- Carries the electronics of a model paramotor above its battery bay and braces the two sides.
- The sides are 2 mm plates with 50 mm between them. Slots of 18.3 x 2.3 mm are centred at x = 44 and 73 mm, with x measured forward from the rear edge of the side plates' masts.
- Through each slot's centre an M3 screw reaches 5.2 mm past the inner face; its nut (5.5 mm across flats, 2.4 mm thick) has to be held here. The 12 mm washer outside must press on the side plate alone. The screws are tightened to 0.3 N m.
- Riser loads try to spread the sides at this level with about 12 N.
- Underneath: a speed controller, 48 x 25 x 9 mm, 25 g, from x = 24 to 72, held by ties 2.5 mm wide and 1 mm thick.
- On top: a receiver, 21 mm along x and 34 mm across, centred at x = 47, on foam tape.
- Cutter: 1.6 mm or larger. Yearly need: 400.

The plate works mainly as a tie. Its 12 N goes through two M3 screws on each side and is small beside their clamping force: 0.3 N m gives about 0.3 / (0.2 x 0.003) = 500 N at each screw. The bearing face of an ISO 4032 nut may be only 4.6 mm across, which puts this on about 2.5 mm² of the pocket's shoulders, or 200 MPa. Phenolic laminate stands about 160 MPa on edge, so in that material the shoulders can crush and the screws work loose. The plate must be cut from 2 mm glass-epoxy laminate (G10) instead, which stands about 240 MPa on edge; its shape stays. Even then the screws must not be tightened beyond 0.3 N m. The plate is routed in one set-up.

At each side slot a pair of 1.7 mm tabs locates the plate, and a T-shaped pocket between them holds the nut. The tabs stop short of the outer face, so the screw draws the side plate against the edge of this one.

The controller hangs on two cable ties at x = 33 and 63. Their slots are 4.6 x 2 mm and sit 13.5 mm either side of the centre line, just outside the 25 mm case, so the ties pull straight up. The middle of the plate stays whole for the receiver's tape. The plate runs from x = 29 to 97.5, which supports the controller over most of its length. A cross slot of 28 x 3.5 mm lies at x = 78.

CAD program (build123d, mm):

```python
"""Middle plate."""

import math
from build123d import *

SHEET = 2
GAP = 50
INNER = GAP / 2
RELIEF = 0.8  # the router's least inside radius
PLAY = 0.3  # of a tab in its slot
M3_CLEAR = 3.2
TAB_W = 18
TAB_L = SHEET - PLAY  # short of the outer face, so that the washer bears on the side plate
NUT_SEAT, NUT_POCKET_W, NUT_POCKET_L = 2, 5.7, 4.2  # for an ISO 4032 M3 nut and the tip of the tightened screw
MIDDLE_SCREWS = (44, 73)
MIDDLE_TO = 97.5
MIDDLE_FROM = 29
STRAP_SLOT_X, STRAP_SLOT_L, STRAP_SLOT_W = 78, 28, 3.5
TIE_X, TIE_SLOT_L, TIE_SLOT_W = (33, 63), 4.6, 2
CORNER_R = 2
ESC_W = 25


def rounded(corners):
    """A face through corners (x, y, radius)."""
    with BuildSketch() as face:
        with BuildLine():
            ends = []
            for before, (x, y, r), after in zip([corners[-1], *corners], corners, [*corners[1:], corners[0]]):
                at = Vector(x, y)
                back, on = (Vector(*before[:2]) - at).normalized(), (Vector(*after[:2]) - at).normalized()
                half = math.acos(back.dot(on)) / 2
                ends.append((at + back * r / math.tan(half), at + on * r / math.tan(half)))
                if r:
                    ThreePointArc(ends[-1][0], at + (back + on).normalized() * (r / math.sin(half) - r), ends[-1][1])
            for (_, a), (b, _) in zip(ends, [*ends[1:], ends[0]]):
                if (a - b).length > 1e-6:
                    Line(a, b)
        make_face()
    face = face.sketch.face()
    return face if face.normal_at().Z > 0 else -face


def cross_plate(start, end, screws, tab):
    """The outline of a cross plate: on each edge, at each screw, two tabs with a T-slot between them."""
    with BuildSketch() as plate:
        with Locations(((start + end) / 2, 0)):
            RectangleRounded(end - start, GAP, CORNER_R / 2)
        for x in screws:
            with Locations((x, 0)):
                Rectangle(tab, GAP + 2 * TAB_L)
                with GridLocations(tab + 2 * RELIEF, GAP, 2, 2):
                    Circle(RELIEF, mode=Mode.SUBTRACT)
            with Locations(Pos(x, INNER - NUT_SEAT), Pos(x, NUT_SEAT - INNER) * Rot(Z=180)):
                Rectangle(M3_CLEAR, NUT_SEAT + SHEET, align=(Align.CENTER, Align.MIN), mode=Mode.SUBTRACT)
                w = NUT_POCKET_W / 2
                add(rounded([(-w, 0, 0), (-w, -NUT_POCKET_L, RELIEF), (w, -NUT_POCKET_L, RELIEF), (w, 0, 0)]), mode=Mode.SUBTRACT)
                with Locations((-w, -RELIEF), (w, -RELIEF)):
                    Circle(RELIEF, mode=Mode.SUBTRACT)
    return plate.sketch


outline = cross_plate(MIDDLE_FROM, MIDDLE_TO, MIDDLE_SCREWS, TAB_W)
with BuildPart() as plate:
    with BuildSketch():
        add(outline)
        with Locations((STRAP_SLOT_X, 0)):
            SlotOverall(STRAP_SLOT_L, STRAP_SLOT_W, rotation=90, mode=Mode.SUBTRACT)
        with Locations(*[(x, 0) for x in TIE_X]), GridLocations(0, ESC_W + TIE_SLOT_W, 1, 2):
            SlotOverall(TIE_SLOT_L, TIE_SLOT_W, mode=Mode.SUBTRACT)
    extrude(amount=SHEET)

result = plate.part
```
